The left rear wall of a floor-cleaning robot has a notch with an infrared obstacle sensor behind it; this part closes the notch flush, hides the sensor and lets it see out. Measured from the robot's vertical axis and the floor, the wall is 3 mm thick, with an outer radius of 165 mm at a height of 14 mm and 164.2 mm at 63 mm; the notch runs from the floor plate at 26 mm up to 44 mm, is 49 mm wide at the top with R3 corners, and its sides lean outward by 3° toward the foot, while the sensor's holder reaches out to a radius of 158 mm above a height of 36 mm. The robot can back into furniture with up to 18 N, amid dust and splashes, and 60,000 are needed a year.

The part must pass infrared and look dark, so it is smoked polycarbonate, injection moulded and drawn along its radius.

The outer face continues the wall's own curve and slope. The edge follows the notch 0.1 mm inside it, and the leaning sides guide the part in from below.

Behind the wall a flange 1.2 mm thick overlaps the notch by 2.5 mm at both sides and the top. It sets the window flush and gives about 230 mm² for glue. A push from outside pulls on that bond: 18 N / 230 mm² is only 0.08 MPa.

A flat-floored pocket, 45 by 14.4 mm, is sunk from behind. It leaves 3.4 mm of material in the middle and 1.8 mm at the ends. The flange stays outside a radius of 160 mm, clear of the sensor's holder.

The part in build123d (millimetres):

```python
"""Side window."""

import math
from build123d import *

R = 165
SHELL_WALL = 3
DRAFT = 1
SHUT_OFF = 3  # lean of the edges along which a mould's halves shut on each other
FLOOR, REAR_FLOOR = 14, 26  # top of the chassis floor, and of its raised part over the tank
SHOULDER = 63
BEVEL_R = 156.5
BEVEL_Z = 72
PATCH_W = 49
PATCH_TOP = 44


def rect(x0, x1, y0, y1, r=0):
    with BuildSketch() as s:
        with Locations(((x0 + x1) / 2, (y0 + y1) / 2)):
            RectangleRounded(abs(x1 - x0), abs(y1 - y0), r) if r else Rectangle(abs(x1 - x0), abs(y1 - y0))
    return s.sketch


def poly(*corners):
    area = sum(a[0] * b[1] - a[1] * b[0] for a, b in zip(corners, corners[1:] + corners[:1]))
    with BuildSketch() as s:
        Polygon(*(corners if area > 0 else corners[::-1]), align=None)
    return s.sketch


def rounded(outline, r, *near):
    """The outline with its corners nearest to the given points rounded."""
    with BuildSketch() as s:
        add(outline)
        fillet([s.vertices().sort_by_distance((*p, 0))[0] for p in near], r)
    return s.sketch


def pad(outline, z0, z1, draft=0, mode=Mode.ADD, plane=Plane.XY, r=0):
    """Extrudes a sketch from z0 to z1; with draft it narrows toward z1, and r rounds the edges there."""
    way = (0, 0, abs(z1 - z0))
    solids = [Solid.extrude_taper(f, way, draft) if draft else Solid.extrude(f, way) for f in outline.faces()]
    if r:
        solids = [solid.fillet(r, solid.faces().sort_by(Axis.Z)[-1].edges()) for solid in solids]
    add([plane.offset(z0).location * (solid if z1 > z0 else solid.mirror(Plane.XY)) for solid in solids], mode=mode)


def pocket(outline, z0, z1, draft=0, plane=Plane.XY, r=0):
    pad(outline, z0, z1, draft, Mode.SUBTRACT, plane, r)


def keep(outline, z0, z1, draft=0, plane=Plane.XY):
    pad(outline, z0, z1, draft, Mode.INTERSECT, plane)


def spin(section, mode=Mode.ADD, arc=360, r=0, at=()):
    """Revolves a section, given as (radius, z) corners, about z; r rounds the corners named in at."""
    outline = rounded(poly(*section), r, *at) if r else poly(*section)
    add(Solid.revolve(Plane.XZ * outline.face(), arc, Axis.Z), mode=mode)


FRONT_VIEW = Plane.XZ


def rear_wall(t):
    """The rear wall and its first bevel, t inside their outer face, as (radius, z)."""
    return [(R - t, FLOOR), (R - 0.8 - t, SHOULDER - 0.4 * t), (BEVEL_R - 0.6 * t, BEVEL_Z - 0.85 * t)]


def patch_outline(grow=0):
    half, top = PATCH_W / 2 + grow, PATCH_TOP + grow
    foot = half + (top - REAR_FLOOR) * math.tan(math.radians(SHUT_OFF))  # its sides lean
    return rounded(poly((-foot, REAR_FLOOR), (foot, REAR_FLOOR), (half, top), (-half, top)), 3, (half, top), (-half, top))


def patch_plate():
    """A piece of the rear wall, turned to the nose, with a flange that lies behind its notch."""
    def band(t0, t1):
        return [*rear_wall(t0)[:2], *rear_wall(t1)[1::-1]]

    with BuildPart() as flange:
        spin(band(SHELL_WALL + 0.1, SHELL_WALL + 1.3))
        keep(patch_outline(2.5), 0, -R, plane=FRONT_VIEW)
    with BuildPart() as plate:
        spin(band(0, SHELL_WALL + 0.1))
        keep(patch_outline(-0.1), 0, -R, plane=FRONT_VIEW)
        add(flange.part)
        root = R - SHELL_WALL - 0.5
        spin([(root, REAR_FLOOR), (R, REAR_FLOOR), (R, REAR_FLOOR + (R - root) * math.tan(math.radians(DRAFT)))], Mode.SUBTRACT)  # draft of its foot
    return plate.part


with BuildPart() as window:
    add(patch_plate())
    pocket(rect(-PATCH_W / 2 + 2, PATCH_W / 2 - 2, REAR_FLOOR + 1.6, PATCH_TOP - 2), 0, -R + SHELL_WALL + 0.7, plane=FRONT_VIEW)

result = window.part
```
